- Visible side and rear wall of a serving robot's base, round battery and electronics. 4,000 a year.
- Datum: mid-plane (x), drive axle (y, forward), floor (z), in mm.
- Chassis: four seats at x ±155, y ±84, z 62, screwed from below.
- Deck above: edge at z 236.5, 384 wide, rear end at y −234, rounded plan. Water runs down over this joint.
- Front covers meet it at y 110.
- Rear door: fills the back below z 171, forward to about y −100. A rubber cover, 112 × 51 with round ends, sits across that seam at z 171.
- Inner rear panel: one screw boss at x 0, z 221.
- Speakers: behind each flank, 56 × 24, centred on y 0, z 200.
- Must resist fire, kicks and wiping.

Fire resistance and a wipeable visible face point to flame-retardant ABS, moulded 3 mm thick. The wall narrows downward by 1 degree, so the cavity can draw off downward over the whole outside.

That direction decides the details. The rubber cover's opening straddles the door seam at its own mid-height, so this shell has only the upper half. It is open at the bottom and needs no slide. Slides remain for the upper rear screw's seat and the speaker holes: 23 of 3 mm in each flank, on a 6 mm pitch.

At the top a tongue stands 2.5 up inside the deck's edge, so water running down has to climb to get in. Laps reach 5.5 behind the front covers and 6 behind the door, to close those seams and back their edges. Front laps that stopped at z 190 would leave the seam above them open, 0.5 wide and 46 high on each flank, and water could get through to the electronics. So they run up to z 234, and lean 0.5 inward toward the top, where the upper front cover starts to curve in. The last 2 under the deck's edge stay open, to clear the foam cord there. Four feet inside the wall have bosses for thread-forming screws from below, which leaves the flanks free of screws.

CAD program (FreeCAD, mm):

```python
"""Base shell."""

import math
import FreeCAD as App
import Part
from FreeCAD import Vector

UP = (0, 0, 1)
DOWN = (0, 0, -1)
AFT = (0, -1, 0)
SIDES = (-1, 1)


def pairs(*spots):
    """Each spot on the left and on the right."""
    return [(side * x, *rest) for x, *rest in spots for side in SIDES]


WALL = 3
DRAFT = 1
GAP = 0.5
SLOPE = math.tan(math.radians(DRAFT))
BOSS_D = 7.5
PILOT_D = 2.8
PASS_D = 4.3
WELL_D = 8
LIP, LIP_H, LAP, LAP_GAP = 1.2, 2.5, 6, 0.2  # tongues and laps at the covers' seams
HALF_W, REAR_Y, FRONT_Y, REAR_N, FRONT_N = 192, -234, 230, 2.8, 2.5
HEM_Z = 62
BELT_Z = 236
SPLIT_Y = 110
DOOR_Z, DOOR_GAP = 171, 2.5
DOOR_EDGE = [(-155, DOOR_Z, 20), (-105, 118, 40), (-98, HEM_Z - 5, 0)]
PORT_W, PORT_H, PORT_TAB = 112, 51, (26, 12)
TOP_SCREW_Z = 221
SHELL_FEET = pairs((155, 84), (155, -84))
SPEAKER_Z, GRILLE_PITCH = 200, 6


def spaced(points, count):
    """So many points at even steps along a fine polyline."""
    run = [0]
    for a, b in zip(points, points[1:]):
        run.append(run[-1] + math.dist(a, b))
    spots = [points[0]]
    for k in range(1, count - 1):
        s = run[-1] * k / (count - 1)
        i = sum(r <= s for r in run) - 1
        t = (s - run[i]) / (run[i + 1] - run[i])
        spots.append(tuple(u + (v - u) * t for u, v in zip(points[i], points[i + 1])))
    return [*spots, points[-1]]


def spline(points, start, end):
    """A cubic spline through points at parameters 0, 1, 2..., with the given end derivatives."""
    last = len(points) - 1
    slopes = [start] + [(points[i + 1] - points[i - 1]) * 0.5 for i in range(1, last)] + [end]
    for _ in range(40):
        for i in range(1, last):
            slopes[i] = ((points[i + 1] - points[i - 1]) * 3 - slopes[i - 1] - slopes[i + 1]) * 0.25
    poles = [points[0], points[0] + start * (1 / 3)]
    for i in range(1, last):
        poles.append(points[i] * 2 - points[i + 1] + (slopes[i] * 2 + slopes[i + 1]) * (1 / 3))
    poles += [points[-1] - end * (1 / 3), points[-1]]
    curve = Part.BSplineCurve()
    curve.buildFromPolesMultsKnots(poles, [4] + [1] * (last - 1) + [4], [float(k) for k in range(last + 1)], False, 3)
    return curve.toShape()


def arch(place, n):
    """Half a superellipse; place(u, v) puts its unit points in space."""
    fine = []
    for k in range(361):
        t = math.pi * k / 360
        r = (abs(math.cos(t)) ** n + abs(math.sin(t)) ** n) ** (1 / n)
        fine.append((math.cos(t) / r, math.sin(t) / r))
    unit = lambda p: Vector(*place(*p))
    points = spaced(fine, 17)
    step = math.dist(*points[:2])
    ways = [(unit(b) - unit(a)) * (step / math.dist(a, b)) for a, b in (fine[:2], fine[-2:])]
    return spline([unit(p) for p in points], *ways)


def oval(half, rear, front, mid, z, ns):
    """A level ring of two arches, widest at y = mid."""
    return Part.Wire([
        arch(lambda u, v: (half * u, mid + (front - mid) * v, z), ns[1]),
        arch(lambda u, v: (-half * u, mid + (rear - mid) * v, z), ns[0]),
    ])


def outline(corners):
    """A side view's face from corners (y, z) or (y, z, radius)."""
    points, turns = [Vector(0, c[0], c[1]) for c in corners], []
    for k, here in enumerate(points):
        r = corners[k][2] if len(corners[k]) > 2 else 0
        if not r:
            turns.append([here])
            continue
        a = (points[k - 1] - here).normalize()
        b = (points[(k + 1) % len(points)] - here).normalize()
        half = math.acos(max(-1, min(1, a.dot(b)))) / 2
        middle = (a + b).normalize()
        turns.append([here + a * (r / math.tan(half)), here + middle * (r / math.sin(half) - r), here + b * (r / math.tan(half))])
    edges = []
    for turn, following in zip(turns, [*turns[1:], turns[0]]):
        if len(turn) > 1:
            edges.append(Part.Arc(*turn).toShape())
        if (turn[-1] - following[0]).Length > 1e-6:
            edges.append(Part.makeLine(turn[-1], following[0]))
    return Part.Face(Part.Wire(edges))


def across(face, half=250):
    """A side view (y, z) drawn right across the robot."""
    return face.translated(Vector(-half, 0, 0)).extrude(Vector(2 * half, 0, 0))


def peg(at, way, d, length, draft=DRAFT):
    """A boss or core pin: d across at its tip, growing along way."""
    if draft:
        return Part.makeCone(d / 2, d / 2 + length * math.tan(math.radians(draft)), length, Vector(*at), Vector(*way))
    return Part.makeCylinder(d / 2, length, Vector(*at), Vector(*way))


def pilots(spots, way, depth, d=PILOT_D):
    """Cored holes for thread-forming screws."""
    return [peg(Vector(*at) - Vector(*way) * 0.2, way, d, depth + 0.2, -DRAFT / 2) for at in spots]


def rib(a, b, tip_z, root_z, t, draft=DRAFT):
    """A drafted rib between two plan points, t thick at its tip."""
    a, b, grow = Vector(*a), Vector(*b), 2 * abs(root_z - tip_z) * math.tan(math.radians(draft))
    length = (b - a).Length
    along = (b - a).normalize()
    aside = Vector(*UP).cross(along)

    def ring(z, more):
        mid = (a + b) * 0.5 + Vector(0, 0, z)
        u, v = along * ((length + more) / 2), aside * ((t + more) / 2)
        return Part.makePolygon([mid - u - v, mid + u - v, mid + u + v, mid - u + v, mid - u - v])

    return Part.makeLoft([ring(tip_z, 0), ring(root_z, grow)], True, True)


def slot(width, height, z, y, depth):
    """An upright slot, centred at height z, cut aft from y."""
    r = height / 2
    c = width / 2 - r
    edges = [
        Part.makeLine(Vector(-c, y, z - r), Vector(c, y, z - r)),
        Part.Arc(Vector(c, y, z - r), Vector(c + r, y, z), Vector(c, y, z + r)).toShape(),
        Part.makeLine(Vector(c, y, z + r), Vector(-c, y, z + r)),
        Part.Arc(Vector(-c, y, z + r), Vector(-c - r, y, z), Vector(-c, y, z - r)).toShape(),
    ]
    return Part.Face(Part.Wire(edges)).extrude(Vector(*AFT) * depth)


def base_ring(inset, z, taper=True):
    inset += (BELT_Z - z) * SLOPE * taper
    return oval(HALF_W - inset, REAR_Y + inset, FRONT_Y - inset, 0, z, (REAR_N, FRONT_N))


def base_body(inset, low, high):
    return Part.makeLoft([base_ring(inset, low), base_ring(inset, high)], True, True)


def pan(*rings):
    """A body of the base's plan, straight between rings given as inset and height."""
    return Part.makeLoft([base_ring(inset, z, False) for inset, z in rings], True, True)


def split_y(z):
    """The joint between the base shell and the front pieces leans by the draft."""
    return SPLIT_Y - (BELT_Z - z) * SLOPE


def ahead_of_split(shift):
    return across(outline([(split_y(0) + shift, 0), (300, 0), (300, 300), (split_y(300) + shift, 300)]))


def door_zone(grow):
    edge = [(y + grow * a, z + grow * b, r and r + grow) for (y, z, r), (a, b) in zip(DOOR_EDGE, ((0.4, 1), (1, 0.4), (1, 0)))]
    return across(outline([(-260, HEM_Z - 5), (-260, DOOR_Z + grow), *edge]))


def skirt_wall(feet):
    """The white wall of the base, with a foot and a screw boss at each spot and a tongue that stands up inside the deck."""
    room = base_body(WALL, HEM_Z - 1, BELT_Z + LIP_H + 1)
    room = room.cut([rib((x - math.copysign(7, x), y), (math.copysign(200, x), y), HEM_Z + WALL, HEM_Z - 2, 16) for x, y in feet])
    room = room.cut([peg((x, y, HEM_Z + 13), DOWN, BOSS_D, 12) for x, y in feet])
    room = room.cut([rib((x, y), (math.copysign(200, x), y), HEM_Z + 11, HEM_Z, 1.6) for x, y in feet])

    wall = base_body(0, HEM_Z, BELT_Z)
    wall = wall.fuse(pan((WALL - LIP - 0.1, BELT_Z - 1), (WALL - LIP, BELT_Z + LIP_H)))
    wall = wall.cut(room)
    wall = wall.cut(pilots([(x, y, HEM_Z) for x, y in feet], UP, 11))
    port = slot(PORT_W + 1, PORT_H + 1, DOOR_Z, -200, 50)
    tab = slot(PORT_TAB[0] + 3, PORT_TAB[1] + 3, DOOR_Z - PORT_H / 2 + 2, -200, 50)
    return wall.cut(port).cut(tab)


def grille_pins(side, length=12):
    """Speaker holes in the flank"""
    return [peg((side * (HALF_W - 6), GRILLE_PITCH * i, SPEAKER_Z + GRILLE_PITCH * k), (side, 0, 0), 3, length, 0) for k in (-1, 0, 1) for i in range(abs(k) - 4, 5 - abs(k))]


def top_screw_pin(length=6):
    return peg((0, REAR_Y + 1.3, TOP_SCREW_Z), AFT, WELL_D, length, 0).fuse(peg((0, REAR_Y + 5, TOP_SCREW_Z), AFT, PASS_D, 5, 0))


def base_shell_blank():
    under = WALL + LAP_GAP
    leaning = lambda inset, low, high: Part.makeLoft([base_ring(inset, low), base_ring(inset + GAP, high)], True, True)  # clears the upper front cover, which curves in

    # closes the door's seam from inside and backs its edge
    door_lap = base_body(WALL - 1, HEM_Z, DOOR_Z + LAP)
    door_lap = door_lap.cut(base_body(under + LIP, HEM_Z - 1, BELT_Z))
    door_lap = door_lap.common(door_zone(DOOR_GAP / 2 + 2))
    door_lap = door_lap.cut(door_zone(-DOOR_GAP / 2 - LAP))
    door_lap = door_lap.cut(rib((0, REAR_Y), (0, -200), HEM_Z - 1, DOOR_Z + LAP, PORT_W + 8))

    # backs the ends of the front covers; the shell's cut below trims it to z 234
    front_lap = base_body(WALL - 1, HEM_Z, BELT_Z - 1)
    front_lap = front_lap.cut(leaning(under + GAP + LIP, HEM_Z - 1, BELT_Z))
    front_lap = front_lap.common(ahead_of_split(-1.5))
    front_lap = front_lap.cut(ahead_of_split(LAP))

    shell = skirt_wall(SHELL_FEET).fuse([door_lap, front_lap]).removeSplitter()
    shell = shell.cut(ahead_of_split(0).cut(leaning(under + GAP, HEM_Z - 2, BELT_Z - 2)))
    shell = shell.cut(door_zone(DOOR_GAP / 2).cut(base_body(under, HEM_Z - 2, BELT_Z - 2)))
    return shell.removeSplitter()


shell = base_shell_blank()
shell = shell.cut([*grille_pins(-1), *grille_pins(1), top_screw_pin()])

result = shell.removeSplitter()
Part.show(result)
```
